- Shuts an unused conduit entry in the underside of an outdoor outlet against rain and dust (IP53).
- Datum: floor of the recess round the entry. The recess is 27.9 across and 1.0 deep, and its floor lies 2° off square to the bore.
- Bore above the floor: 25.3 across, narrowing by half a degree a side, 12 deep, up to a shoulder with a 22 mm hole.
- Goes in by hand from below. The installer pushes it out with a thumb through the 22 mm hole.
- It must not drop out under its own weight or vibration.
- Two per outlet: 200,000 a year.

A thumb has to beat the seal, so only one narrow ring touches the bore. The plug is a hat in thermoplastic elastomer, a hard grade of 45 Shore D.

The head is 27.5 mm across and 1.3 thick, so it fills the recess and stands 0.3 proud. The skirt is 24.8 mm outside at the head, clear of the bore, and 1.15 to 1.4 mm thick, so it gives way as the ring passes. The ring stands 5.5 mm from the head's outer face and is 0.2 mm a side larger than the bore there.

The hollow faces inward, and its 1.8 mm floor takes the thumb.

The mould parts under the head, so no flash crosses the ring. The core must draw out of the hollow first, to let the skirt give inward; the ring, which stands 0.5 mm a side out of the skirt, then strips from the steel without a slide.

The model, in CadQuery:

```python
"""Conduit plug. Z = 0 is the head's outer face, 1.3 mm below the recess floor; +Z points up into the bore."""

from math import radians, tan
import cadquery as cq

RIB_DRAFT = 0.5
ENTRY_D = 25.3
PLUG_D = 27.5
PLUG_HEAD = 1.3
PLUG_L, PLUG_SKIRT, PLUG_FLOOR, PLUG_RING = 8, 1.2, 1.8, 5.5
RING, SQUEEZE = 0.7, 0.2  # the sealing ring: radius of its section, and squeeze a side


r = ENTRY_D / 2 - 0.25
plug = (
    cq.Workplane("XZ")
    .polyline([(0, 0), (PLUG_D / 2, 0), (PLUG_D / 2, PLUG_HEAD), (r, PLUG_HEAD), (r - 0.15, PLUG_L), (r - PLUG_SKIRT - 0.1, PLUG_L),
               (r - PLUG_SKIRT - 0.2, PLUG_FLOOR), (0, PLUG_FLOOR)])
    .close()
    .revolve(360, (0, 0, 0), (0, 1, 0))
    .faces("<Z").edges().fillet(0.6)
)

# only a ring on the thin skirt seals in the socket, so a thumb pushes the plug out from inside
ring = cq.Solid.makeTorus(
    ENTRY_D / 2 - PLUG_RING * tan(radians(RIB_DRAFT)) + SQUEEZE - RING,
    RING,
    cq.Vector(0, 0, PLUG_RING),
    cq.Vector(0, 0, 1),
)

result = plug.union(cq.Workplane(obj=ring))
```
